Lever between a finger linkage and an angle sensor on the back of a hand.

Datum: sensor axis at the lever's inner face; "out" is toward the thumb; angles anticlockwise from the wrist direction, seen from there (mm, at rest).
- Shaft: 6, splined, ends 10 out. Its 1 wide slot is level, floor 3 out. The 7 mm bush ends 2 out. Must come off for service.
- Far joint: 2 mm pin, 80.7 ahead, 23.2 up. The next link runs on the inner side; a glued saddle leaves 3.4 for thickness, its roof 3.6 above the pin.
- Travel −20° to +60°, ended by fixed ledges at 0° and 211°, from radius 8 to at least 11.5, reaching 2.3 out.
- Return spring: coil 12.6 to 14.2, reaching 1.6 out; 0.8 hook at radius 6.9, 46°, ending 4.6 out.
- At +53°, pass a knuckle of radius 8 centred 45 ahead, 34 down.
- 20 N sideways at the pin; 200 a year.

At +53° the straight line between the joints runs through the knuckle, so the lever arches 15 mm over it. It is printed lying in solid PETG, so the beads follow the arch.

The section is 6 × 3.2 mm where the saddle ends and grows evenly to 6 × 7 mm, 22 mm from the sensor axis, then on to 9 mm thick at the hub, level with its end. The 20 N needs this: growing from 4.8 × 3.2 mm to only 6 × 5.6 mm, the arch would have a bending stress of 20 × 40 / 18.5 = 43 MPa 40 mm from the pin, against about 35 for printed PETG. At that place it is 5.3 mm thick, and the stress is 20 × 40 / 28 = 29 MPa. The peak lies nearer the pin, where the arm is 29 mm and the arch 4.3 mm thick: 20 × 29 / 18.8 = 31 MPa. Over the spring's groove, 78 mm from the pin, 7.2 mm is left, and the arch alone has 20 × 78 / 52 = 30 MPa. At 6 mm wide, the arch passes the knuckle with 2 mm to spare.

The hub is 12 mm across and reamed to 6.03, so it slides off the shaft. A 1 mm cross pin drops into the shaft's slot and sets both angle and depth; a set screw in an insert holds it.

Round the hub, a groove 1.8 mm deep takes the coil under a hood. A lug and a horn beside it, 11.4 mm in reach, land on the two ledges, and the horn also holds the spring's hook.

CAD program (OpenSCAD, mm):

```openscad
/* Long link. Its hub lies at the origin and its elbow, the far joint, on -x; z points out. So angles drawn on the link are 16 degrees more than from the wrist direction at rest, from which POT_ANGLE, SPRING_START, CURL_STOP and LIFT_STOP are given. */

$fn = 96;
eps = 0.01;

BOND = 0.2;  // gap that glue fills
LEAD_IN = 0.3;
INSERT_D = 3;
POT_LEN = 15;
POT_SPLINE_L = 7;
POT_PANEL = 2;
POT_ANGLE = 0;
POT_WELL_D = 15.4;
POT_WELL = 2;
POT_Y = POT_WELL + POT_PANEL;
SPRING_WIRE = 0.8;
SPRING_R = 6.7;
SPRING_TURNS = 4.3;
SPRING_START = 285;
SPRING_BEND = 1.6;
SPRING_HOLE = 1;
// depth of the link's groove for the coil, and the diameters within it and over it
SPRING_SEAT = 1.8;
SPRING_ARBOR = 11.4;
SPRING_HOOD = 18;
SPRING_END = SPRING_START + 360 * SPRING_TURNS;
J1_RANGE = [-20, 60];
LONG_L = 84;
LONG_SAG = 15;
LONG_ANGLE = -16;
LONG_DEPTH = 6;
ROOT_T = 7;  // of the arch at the foot of its ramp to the hub; 20 N sideways at the pin needs it
LINK_T = 3.2;
LINK_Y = -1;
HUB_D = 12;
HUB_L = 9;
HUB_RELIEF_D = 7.6;
HUB_RELIEF_L = 2.2;
HUB_BORE = 6.03;
// the arch flares into the hub, and between these distances from its axis thickens to the hub's length, to make up for the spring's groove
ROOT_BLEND = 16;
ROOT_RAMP = [8, 22];
GRUB_Z = 5.8;
// cross pin, glued in the hub: the shaft's slot clocks it, and the slot's floor stops it
KEY_D = 1;
KEY_L = 10;
KEY_BORE = 1.05;
KEY_Z = LINK_Y - POT_Y + POT_LEN - POT_SPLINE_L + KEY_D / 2;
PIN_TIGHT = 1.984;
CURL_STOP = [211, 11.5, 5.6];
LIFT_STOP = [0, 17, 11.6];
// lug and horn that land on them
HORN_R = 11.4;
HORN_ANGLE = 22;
EYE_R = 3.1;
TIP_R = 0.6;
ROOF_BACK = 12;
ROOF_UNDER = 3.6;
ARC_ANGLE = 2 * atan(2 * LONG_SAG / LONG_L);  // between the long link's chord and its ends
KEY_ANGLE = POT_ANGLE - LONG_ANGLE;  // of the cross pin, from the long link's chord

function polar(reach, angle, start = [0, 0]) = start + reach * [cos(angle), sin(angle)];

function arc(centre, r, from, to, steps = 24) =
    [for (i = [0:steps]) polar(r, from + (to - from) * i / steps, centre)];

// Points that round the corner p between its neighbours a and b.
function rounded(a, p, b, r) =
    let (u = (a - p) / norm(a - p),
         v = (b - p) / norm(b - p),
         half = acos(u * v) / 2,
         middle = atan2(-u.y - v.y, -u.x - v.x))
    arc(polar(-r / sin(half), middle, p), r, middle - 90 + half, middle + 90 - half);

function xy(corner) = [corner.x, corner.y];

// A convex polygon of [x, y, radius] corners, counterclockwise.
module outline(corners) {
    n = len(corners);
    polygon([for (i = [0:n - 1])
        each corners[i][2] > 0
            ? rounded(xy(corners[(i + n - 1) % n]), xy(corners[i]), xy(corners[(i + 1) % n]), corners[i][2])
            : [xy(corners[i])]]);
}

// Where the spring's hook stands in the long link; it bears on the side of the hole.
spring_eye = polar(SPRING_BEND + (SPRING_HOLE - SPRING_WIRE) / 2, SPRING_END - LONG_ANGLE + 90,
                   polar(SPRING_R, SPRING_END - LONG_ANGLE));

// faces that meet the shell's ledges
lug = CURL_STOP[0] - J1_RANGE[1] - LONG_ANGLE;
horn = LIFT_STOP[0] - J1_RANGE[0] - LONG_ANGLE;
root = 180 - ARC_ANGLE;
eye = [-LONG_L, 0];
thick = HUB_L;  // the arch ends level with the hub
ramp_top = ROOT_RAMP[0];
ramp_foot = ROOT_RAMP[1];
horn_t = LINK_T + SPRING_SEAT;

// centre line of the arch
arch_r = (pow(LONG_L / 2, 2) + pow(LONG_SAG, 2)) / (2 * LONG_SAG);
arch_centre = [-LONG_L / 2, LONG_SAG - arch_r];

// centre of the blend, which touches the hub and the back of the arch
blend_reach = HUB_D / 2 + ROOT_BLEND;
blend_angle = root + 90 - acos((pow(blend_reach, 2) + pow(arch_r, 2) - pow(arch_r + LONG_DEPTH / 2 + ROOT_BLEND, 2))
                               / (2 * blend_reach * arch_r));
blend = polar(blend_reach, blend_angle);

module arch_profile() {
    polygon(concat(
        arc(arch_centre, arch_r + LONG_DEPTH / 2, 90 - ARC_ANGLE, 90 + ARC_ANGLE, 96),
        arc(arch_centre, arch_r - LONG_DEPTH / 2, 90 + ARC_ANGLE, 90 - ARC_ANGLE, 96)));
    circle(HUB_D / 2);
    polygon(concat([[0, 0]],
        arc(blend, ROOT_BLEND, blend_angle - 180, atan2(arch_centre.y - blend.y, arch_centre.x - blend.x))));
    translate(eye) rotate(ARC_ANGLE) {
        circle(EYE_R);
        // flat to which the elbow block is glued
        outline([[-EYE_R, 0, 0], [2.5 * EYE_R, 0, 0],
                 [2 * EYE_R, ROOF_UNDER - BOND, TIP_R], [-EYE_R, ROOF_UNDER - BOND, 3 * TIP_R]]);
    }
}

module arch() {
    difference() {
        linear_extrude(thick) arch_profile();
        // it thins from the hub to the elbow block
        rotate([90, 0, 0]) linear_extrude(4 * LONG_SAG, center = true)
            polygon([[-ramp_foot, ROOT_T], [-ramp_top, thick], [-ramp_top, thick + 1],
                     [-LONG_L - ROOF_BACK, thick + 1], [-LONG_L - ROOF_BACK, LINK_T], [-LONG_L + ROOF_BACK, LINK_T]]);
    }
}

module hood_profile() {
    // hood over the spring, from horn to lug
    intersection() {
        circle(SPRING_HOOD / 2);
        polygon([[0, 0], for (angle = [horn, (horn + lug) / 2, lug]) polar(SPRING_HOOD, angle)]);
    }
    polygon([[0, 0], polar(2 * HORN_R, root + 15), polar(HORN_R, lug)]);
    outline([[0, 0, 0],
             [each polar(HORN_R, horn), TIP_R],
             [each polar(HORN_R, horn + HORN_ANGLE), 2 * TIP_R],
             [each polar(HUB_D / 2, horn + 4 * HORN_ANGLE), 0]]);
}

module hub_bore() {
    rotate_extrude()
        polygon([[0, -eps], [HUB_RELIEF_D / 2, -eps],
                 [HUB_RELIEF_D / 2, HUB_RELIEF_L],  // clears the potentiometer's bush
                 [HUB_BORE / 2, HUB_RELIEF_L + (HUB_RELIEF_D - HUB_BORE) / 2],
                 [HUB_BORE / 2, HUB_L + eps], [0, HUB_L + eps]]);
}

difference() {
    union() {
        arch();
        linear_extrude(horn_t) hood_profile();
    }

    // groove for the spring's coil
    translate([0, 0, -eps]) linear_extrude(SPRING_SEAT + eps) difference() {
        circle(POT_WELL_D / 2);
        circle(SPRING_ARBOR / 2);
    }

    // its mouth clears the bend of the hook
    translate([each spring_eye, SPRING_SEAT - eps]) {
        cylinder(d = SPRING_HOLE, h = LINK_T + 2 * eps);
        cylinder(r1 = SPRING_HOLE / 2 + 2 * LEAD_IN + eps, r2 = SPRING_HOLE / 2, h = 2 * LEAD_IN + eps);
    }

    hub_bore();
    rotate(KEY_ANGLE) {
        translate([-KEY_L / 2, 0, KEY_Z]) rotate([0, 90, 0])
            cylinder(d = KEY_BORE, h = KEY_L / 2 + HUB_D);
        translate([0, 0, GRUB_Z]) rotate([90, 0, 0])
            cylinder(d = INSERT_D, h = HUB_D);
    }

    translate([each eye, -eps]) {
        cylinder(d = PIN_TIGHT, h = LINK_T + 2 * eps);
        cylinder(r1 = PIN_TIGHT / 2 + LEAD_IN + eps, r2 = PIN_TIGHT / 2, h = LEAD_IN + eps);
    }
}
```
